This shaft turns a wafer robot's arm through 104° and carries its whole overhang. Heights are from the roof of the robot's head.

- Two 10 × 19 × 5 bearings sit in a fixed post, at -18 to -13 and 12 to 17. The post ends at 17, and a spacer fills the way between the inner rings.
- A self-locking slotted nut M10 × 0.75, 5.2 high, clamps the inner rings from below, over a 1.5 mm spacer.
- Arm: a round recess 24 mm across, with its ceiling at 22.5. Four M3 screws come down through the ceiling on a 9 mm radius, at 45° to the link.
- Drive lever: a hub with an 8 mm bore, from -27 to -36.5, with a 2 × 2 × 8 key centred on -32, on the side to which the link points. The hub's coupling tongue, bored alike, goes on to -39.7.
- Loads: 63 N down at 271 mm from the axis; torque 1.1 N·m.
- Clean room, no corrosion.
- Quantity: 300 a year.

The overhang gives 63 × 271 = 17 N·m. In the 10 mm section at the upper bearing that is 17,100 / 98 mm³ = 174 MPa. Soft 303, with a yield near 240 MPa, leaves too little for the notch at the collar. 17-4PH, bought aged, yields at about 1,000 MPa and doesn't rust.

The shaft is turned from bar. Bearing seat, thread and tail are cut in one chucking, and seat and tail are then ground. The shaft stands 56 mm out of the chuck, and unsupported it would bend away from tool and wheel, so the tail's end has a centre hole, 2 mm with a 60° mouth of 4.25 mm. It stays 1.8 mm clear of the keyseat. The seat meets the collar in a radius of 0.2 mm, as a sharp corner would be a notch in the section that bears the 174 MPa; the bearing's own corner, 0.3 mm at least, clears it.

On top is a flange of 23.96 mm, 5 mm thick, which centres the arm and has the four M3 threads. Under it a collar of 12.5 mm, 0.5 mm high, touches only the bearing's inner ring and keeps the flange off the post.

The M10 × 0.75 length runs to -27, 2.3 mm beyond the nut, so that the locking ring grips full thread. An undercut of 8.8 mm separates thread and seat. The 8 mm tail has a keyseat 1.2 mm deep.

CAD program (FreeCAD, mm):

```python
"""Shoulder shaft; Z = 0 is the roof of the head, and the link points to -X."""

import math
import FreeCAD as App
import Part
from FreeCAD import Vector

UP = Vector(0, 0, 1)
LEFT = Vector(-1, 0, 0)
SLIP = 0.04  # comes off a spigot that is put in by hand
EDGE = 0.4  # broken edges
FOOT_Z = 13
FOOT_T = 8
COLUMN_Z, COLUMN_H = FOOT_Z + FOOT_T, 66
LIFT_Z, LIFT_T = COLUMN_Z + COLUMN_H + 1, 8
FLOOR_Z = LIFT_Z + LIFT_T
DECK_T = 5
WALL_H = 92
WALL_Z = FLOOR_Z + DECK_T
ROOF_Z = WALL_Z + WALL_H
HEAD_TOP = ROOF_Z + DECK_T
SHELF_Z = 140
BARREL_H = 34
ROTARY_Z = SHELF_Z - BARREL_H / 2
PINION_BEARING, PINION_SEAT = (8, 16, 5), 11  # 688, in the actuator that drives the lever from below; the shaft's tail has the diameter of its bore
KEY = (2, 8)
KEY_DEPTH = 1.2
HUB_SPACER = (8.1, 10.5, 5)  # in the actuator too, on the inner ring of its upper 688
DRIVE_Z = ROTARY_Z + PINION_SEAT + PINION_BEARING[2] + HUB_SPACER[2]
DRIVE_H = 9
DISC_T = 8
DISC_FLOAT = 0.5
LEVER_Z = DRIVE_Z + DRIVE_H + DISC_T + DISC_FLOAT
LEVER_KEY = 4.5
POST_DROP = 18
POST_FLANGE_H = 10
BOLT_ANGLES = (45, 135, 225, 315)
SHOULDER_BEARING, SHOULDER_COLLAR = (10, 19, 5), 12.5  # 6800: the upper one is pressed in, the lower slides under a wave washer
PULLEY_FACE = 7
POST_H = POST_FLANGE_H + PULLEY_FACE
SHAFT_FLANGE, SHAFT_FLANGE_T, SHAFT_SCREW_R = 24, 5, 9
SHAFT_THREAD = 9
SHAFT_TAIL = 11.5
SHAFT_ROOT = 0.2  # between seat and collar; the bearing's own corner, 0.3 at least, clears it
SHAFT_CENTRE = (4.25, 2, 3.5)  # mouth, pilot, depth of the centre hole in the tail's end


def polar(radius, angle):
    return radius * math.cos(math.radians(angle)), radius * math.sin(math.radians(angle))


def turned(*steps):
    """Half section of a turned shape, from (diameter, height) corners."""
    points = [Vector(d / 2, 0, z) for d, z in steps]
    return Part.Face(Part.makePolygon(points + points[:1]))


def keyseat(d, z):
    """Seat of a 2 x 2 x 8 key on the -X side of a shaft."""
    x, r = KEY_DEPTH - d / 2, KEY[0] / 2
    low, high = z - KEY[1] / 2 + r, z + KEY[1] / 2 - r
    a, b = Vector(x, -r, low), Vector(x, -r, high)
    c, e = Vector(x, r, high), Vector(x, r, low)
    seat = Part.Wire([
        Part.LineSegment(a, b).toShape(),
        Part.Arc(b, Vector(x, 0, high + r), c).toShape(),
        Part.LineSegment(c, e).toShape(),
        Part.Arc(e, Vector(x, 0, low - r), a).toShape(),
    ])
    return Part.Face(seat).extrude(LEFT * (KEY_DEPTH + 1))  # runs out past the shaft


SHAFT_SCREWS = [polar(SHAFT_SCREW_R, angle) for angle in BOLT_ANGLES]

d, tail, flange = SHOULDER_BEARING[0], PINION_BEARING[0], POST_H + 0.5
step = -POST_DROP - SHAFT_THREAD
end, top = step - SHAFT_TAIL, flange + SHAFT_FLANGE_T
mouth, pilot, depth = SHAFT_CENTRE
cone = (mouth - pilot) / 2 / math.tan(math.radians(30))
shaft = turned((0, end + depth + 0.3 * pilot), (pilot, end + depth), (pilot, end + cone), (mouth, end),
               (tail - 1, end), (tail, end + 0.5), (tail, step), (d - 1, step), (d, step + 0.5),
               (d, -POST_DROP - 1), (d - 1.2, -POST_DROP - 1), (d - 1.2, 0.5 - POST_DROP), (d, 0.5 - POST_DROP),
               (d, POST_H), (SHOULDER_COLLAR, POST_H), (SHOULDER_COLLAR, flange), (SHAFT_FLANGE - SLIP, flange),
               (SHAFT_FLANGE - SLIP, top - EDGE), (SHAFT_FLANGE - 1, top), (0, top)).revolve(Vector(), UP, 360)
corner = Vector(d / 2, 0, POST_H)  # the edge between seat and collar starts and ends here
root = [e for e in shaft.Edges if all((v.Point - corner).Length < 0.01 for v in e.Vertexes)]
shaft = shaft.makeFillet(SHAFT_ROOT, root)
for x, y in SHAFT_SCREWS:
    shaft = shaft.cut(Part.makeCylinder(3 / 2, SHAFT_FLANGE_T, Vector(x, y, flange)))
shaft = shaft.cut(keyseat(PINION_BEARING[0], LEVER_Z + LEVER_KEY - HEAD_TOP))

result = shaft
Part.show(result)
```
